Design the cover that closes the back of a hand-held rubber hardness gauge and is the face it lies on when put down on the bench. It seats on the case's flat back face, a ring of 42 mm inside and 55.6 mm outside diameter with three M2 threads on a 46 mm circle, 120° apart; the gauge's foot and end cap, both 15.5 mm in diameter, have their common axis 6 mm in front of that face, so they reach 1.75 mm behind it. The cover may stand up to 5 mm behind the face, has to keep out talc and rubber dust, comes off for service, and is needed 3,000 times a year.

The cover has to bridge a 42 mm opening and carry the gauge on the bench. A flat disc does both, laser cut from 5052-H32 aluminium sheet, countersunk, and tumbled to take off the burrs.

The thickness follows from the foot and cap. They reach 7.75 - 6 = 1.75 mm behind the case, so a 1.5 mm sheet would leave the gauge resting on them. At 2 mm the disc stands 0.25 mm behind them and the gauge lies on its flat back.

At 52 mm diameter it overlaps the case by 5 mm all round, which gives the dust a long flat joint to pass, and it stays inside the 55.6 mm face.

Nothing may project from the face that lies on the bench, so the three screws are countersunk: 4.5 mm across at 90°, which takes 1.05 mm of the thickness. The holes are 2.4 mm, 0.2 mm a side over the M2 screws, enough for the positions of three tapped holes.

The model, in FreeCAD:

```python
"""Back cover. It lies on the bench at z = 0 and seats on the case's back face at z = BACK_T."""

from math import cos, radians, sin

import FreeCAD as App
import Part
from FreeCAD import Vector

BACK_D, BACK_T, SINK_D = 52, 2, 4.5
SCREW_R = 23
SCREW_ANGLES = (0, 120, 240)
SCREW_HOLE = 2.4


def polar(r, angle):
    return r * cos(radians(angle)), r * sin(radians(angle))


SCREWS = [polar(SCREW_R, a) for a in SCREW_ANGLES]

cover = Part.makeCylinder(BACK_D / 2, BACK_T)
for x, y in SCREWS:
    at = Vector(x, y, 0)
    cover = cover.cut(Part.makeCylinder(SCREW_HOLE / 2, BACK_T, at))
    # 90 degree countersink, open at the bottom face
    cover = cover.cut(Part.makeCone(SINK_D / 2, 0, SINK_D / 2, at))

result = cover
Part.show(result)
```
